A cargo hanger has to be attached to the MIL-STD-1913 rail under a small aircraft, at any slot, without creeping in flight. The rail is 21.2 mm wide with a 15.6 mm neck and 45° upper flanks; its working face looks down, the upper flanks begin 3.05 mm above that face, and a plate lies 9.4 mm above it. Screw heads 1.65 mm high stand out under the plate, about 14 mm to each side of the rail's middle. Cross slots are 5.23 mm wide, 3 deep and 10.01 apart. The shoe slides on from the rail's end. On its front it carries a 2.28 mm plate, 24 mm wide, by two M4 screws 13 mm apart, 5 mm below the working face. Cargo pulls that plate down with up to 90 N. Production is 200 a year, and hirers fit the shoe with dusty hands.

Two jaws reach round the rail and bear on its 45° flanks. An M4 screw from below enters a slot and presses on its floor, which pulls the jaws tight, and the slot's sides stop the shoe if it slips. A jam nut secures the screw.

The shoe is milled from 6061-T6, 33 mm wide and 20 long. The jaws rise 6.6 mm, which leaves 2.8 mm under the plate above and 1.15 under its screw heads. Under the rail are 9 mm of metal for the lock screw's thread and the hanger's two M4 threads, 11 mm deep.

Before it is locked the shoe must slide: as drawn it has about 0.02 mm at the flanks and 0.3 below the working face, and lifting it by that 0.3 opens the flanks to 0.23. Even that would be hard to start on the rail with dusty hands. Both ends of each jaw therefore flare at 20°, opening 1.2 mm, and about 13 mm in the middle stays straight.

The part in CadQuery (millimetres):

```python
"""Rail shoe."""

import math
import cadquery as cq


def polar(radius, angle):
    return radius * math.cos(math.radians(angle)), radius * math.sin(math.radians(angle))


RAIL_W = 21.2
RAIL_BEVEL = 2.5
RAIL_LAND = 0.55
SHOE_W = 33
SHOE_L = 20
SHOE_DOWN = 9.3
SHOE_UP = 6.6
SHOE_GAP = 0.3
SHOE_MOUTH = 16.8
SHOE_GROOVE = 3                         # the straight part under each jaw
FLARE_ANGLE, FLARE_Y, FLARE_R = 20, 8, 8        # each jaw swings out about a point so far inside its groove: 1.2 of lead-in
HANGER_HOLES, HANGER_Z, SHOE_THREAD = (-6.5, 6.5), -5, 11


def both_sides(half):
    return half + [(-x, y) for x, y in reversed(half)]


DOVETAIL = RAIL_W / 2 + RAIL_BEVEL + RAIL_LAND + 0.03       # x + z on the jaw's 45 degree face
GROOVE_X = DOVETAIL + SHOE_GAP - SHOE_GROOVE

mouth, front = SHOE_MOUTH / 2, cq.Workplane("XZ", origin=(0, -SHOE_L / 2, 0))
shoe = (
    cq.Workplane("XY", origin=(0, 0, -SHOE_DOWN))
    .box(SHOE_W, SHOE_L, SHOE_DOWN + SHOE_UP, centered=(True, True, False))
)
groove = (
    front
    .polyline(both_sides([(GROOVE_X, -SHOE_GAP), (GROOVE_X, DOVETAIL - GROOVE_X), (mouth, DOVETAIL - mouth), (mouth, SHOE_UP)]))
    .close()
    .extrude(-SHOE_L)
)
shoe = shoe.cut(groove)

pivot = GROOVE_X - FLARE_R
jaw = [(0, -SHOE_GAP), (FLARE_R, -SHOE_GAP), (FLARE_R, DOVETAIL - GROOVE_X), (DOVETAIL - SHOE_UP - pivot, SHOE_UP), (0, SHOE_UP)]
out = polar(1, -FLARE_ANGLE)
for side in (-1, 1):
    for end in (-1, 1):
        plane = cq.Plane(
            origin=(side * pivot, end * FLARE_Y, 0),
            xDir=(side * out[0], end * out[1], 0),
            normal=(end * out[1], -side * out[0], 0),
        )
        flare = cq.Workplane(plane).polyline(jaw).close().extrude(-side * end * SHOE_L / 2)
        shoe = shoe.cut(flare)

shoe = shoe.cut(cq.Workplane("XY").circle(2).extrude(-SHOE_DOWN))
shoe = (
    shoe.copyWorkplane(front)
    .pushPoints([(x, HANGER_Z) for x in HANGER_HOLES])
    .cboreHole(3.3, 4, SHOE_THREAD)
)

result = shoe
```
